Shoes and trousers need a smooth instep over the springs of a prosthetic foot, and mud should mostly stay out. From the floor under the leg's axis, the upper spring, about 53 mm wide, offers two M4 threaded seats on the centreline, at 59 mm ahead and 54.5 mm up, and at 100.5 mm ahead and 41 mm up; a toe cap about 17 mm thick and 83 mm wide, with its nose turned up to about 28 mm and its rear edge 148 mm ahead, slides back 30 mm under the front, along an arc of 160 mm radius on which its nose sinks, and must stay overlapped at both ends of that travel. The whole may be no wider than 95 mm; it bends with every step but carries no weight, and 1,500 a year are to be made.

Since it must flex and take knocks but bears nothing, a thin shell in TPU is enough. It is 2.5 mm thick with its outer edges rounded by 0.8 mm; the inner ones stay square.

The arch runs from a collar 76 mm up at the ankle to a free front edge about 178 mm ahead. The sliding toe cap stays under that edge at every setting, and the soft edge can ride on it. At its widest the shell is about 85 mm.

The threaded seats lie well below the surface. So each screw sits at the bottom of a well about 11 mm wide, with a 2 mm floor under its head. The wells have 1° of draft and both point straight up, so the mould opens along them and needs no slides.

The part in CadQuery (millimetres):

```python
"""Instep cover."""

import math
import cadquery as cq

THROUGH = 60  # a cut this long to each side passes through the whole foot
DRAFT = 1
COVER_T, COVER_EDGE_R = 2.5, 0.8
INNER_T = 2  # walls inside the covers
SCREW_CLEAR = 4.5
SCREW_L = 8
INSTEP_ROWS = [(-185, 48, 15, 21, 42), (-155, 47, 13, 28.5, 32), (-125, 45.5, 12, 37.5, 24), (-95, 44, 14, 49, 25), (-65, 42.5, 21, 63.5, 23), (-35, 41, 34, 83, 33), (-5, 38, 50, 110, 33)]
COLLAR_Z, COLLAR_CORNER_R = 76.2, 3
INSTEP_RIM = [(-184, 23.5), (-163, 20.4), (-134, 17.1), (-105, 18.8), (-64, 31.3), (-28, 54.3), (-5.5, COLLAR_Z)]
INSTEP_HOLE_D = 11.5
INSTEP_WELLS = [(-100.5, 41), (-59, 54.5)]  # y, and the z of the floor

LARGEST = cq.selectors.AreaNthSelector(-1)


def lean(length, angle=DRAFT):
    return length * math.tan(math.radians(angle))


def post(diameter, length, y, z, angle=DRAFT):
    """A drafted round that stands on z, where it has this diameter, and widens upward."""
    cone = cq.Solid.makeCone(diameter / 2, diameter / 2 + lean(length, angle), length, cq.Vector(0, y, z))
    return cq.Workplane(obj=cone)


def instep_form():
    """The solid whose arched face is the instep cover's outside."""
    sections = []
    for y, half, base, crown, shoulder in INSTEP_ROWS:
        peak = base + (crown - base) * 4 / 3
        section = (
            cq.Workplane("XZ", origin=(0, y, 0))
            .bezier([(half, base), (shoulder, peak), (-shoulder, peak), (-half, base)])
            .close()
        )
        sections.append(section.val())
    return cq.Workplane(obj=cq.Solid.makeLoft(sections))


def instep_outline():
    """The side view of the cover, drawn out to both sides."""
    return (
        cq.Workplane("YZ", origin=(-THROUGH, 0, 0))
        .spline(INSTEP_RIM)
        .lineTo(INSTEP_RIM[0][0], COLLAR_Z)
        .close()
        .extrude(2 * THROUGH)
        .edges("|X")
        .edges(">Y")
        .fillet(COLLAR_CORNER_R)
    )


form = instep_form()
outside = form.faces(LARGEST).val().intersect(instep_outline().val()).Faces()[0]
bore = INSTEP_HOLE_D - 2 * lean(SCREW_L)
cover = cq.Workplane(obj=outside.thicken(-COVER_T)).faces(LARGEST).edges().fillet(COVER_EDGE_R)

# Each hole is the mouth of a well with a screw at its bottom
inside = form.translate((0, 0, -COVER_T / 2))
for y, seat in INSTEP_WELLS:
    cover = cover.union(post(bore + 2 * INNER_T, THROUGH / 2, y, seat).intersect(inside))
for y, seat in INSTEP_WELLS:
    floor = seat + INNER_T
    cover = cover.cut(post(bore, THROUGH / 2, y, floor))
    cover = cover.cut(cq.Workplane("XY", origin=(0, y, floor)).cylinder(3 * INNER_T, SCREW_CLEAR / 2))

result = cover
```
